Above the shoulder joint of a white-painted robot arm is a round opening, 104 mm across, through which one of the arm's two cable clamps is reached. A lid is needed for the boss round it, which is 129 mm in diameter at the top, with four M3 threads on a 116 mm circle. The arm swings at up to 450°/s inside a guard, which stops it when opened, and people who set it up reach over it, so nothing on top may catch a sleeve or a cable, and it is the part of the arm that a hand rests on. The lid comes off only for service, in an indoor workshop; 100 a year.

Nothing may stand proud, so the screws are countersunk. An M3 head needs 1.9 mm of depth, and the outer edge is to have a generous round. Both fit in a plate 4 mm thick, which also feels solid under a hand.

The disc is 129 mm across and ends flush with the boss. Its top edge has a 3 mm radius, which begins 61.5 mm from the centre. The screw heads reach 61.4 mm, so they lie wholly in the flat.

It is aluminium, like the casting that it sits on, and is painted white. The countersinks and the edge radius need a cutter, so the lid is milled from a laser-cut disc. At this volume that takes no special tool.

CAD program (OpenSCAD, mm):

```openscad
// Shoulder cap.

$fn = 96;

CLEAR = 3.4;  // clearance hole of an M3 screw
SINK = 2.24;  // head of an ISO 10642 screw over its size
SHOULDER_R = 65;
CAP_T = 4;
CAP_PCD = 116;

size = 3;   // cap screws, M3
edge_r = 3; // rounding of the top edge
eps = 0.01;

// Places children on a bolt circle.
module ring(pcd, count, z = 0) {
    for (k = [0 : count - 1])
        rotate([0, 0, 360 * k / count])
            translate([pcd / 2, 0, z])
                children();
}

// Countersunk through hole, down from the face at z = 0.
module sink(size, depth) {
    head_h = (SINK - 1) * size / 2;

    translate([0, 0, -depth - eps])
        cylinder(d = CLEAR, h = depth + 2 * eps);
    translate([0, 0, -head_h])
        cylinder(r1 = size / 2, r2 = SINK * size / 2 + eps, h = head_h + eps);
}

// Half section of the cap, with its top edge rounded.
module profile() {
    r = SHOULDER_R - 0.5;

    polygon(concat(
        [[0, 0], [r, 0]],
        [for (a = [0 : 3.75 : 90])
            [r - edge_r + edge_r * cos(a), CAP_T - edge_r + edge_r * sin(a)]],
        [[0, CAP_T]]
    ));
}

difference() {
    rotate_extrude($fn = 360) profile();
    ring(CAP_PCD, 4, CAP_T) sink(size, CAP_T);
}
```
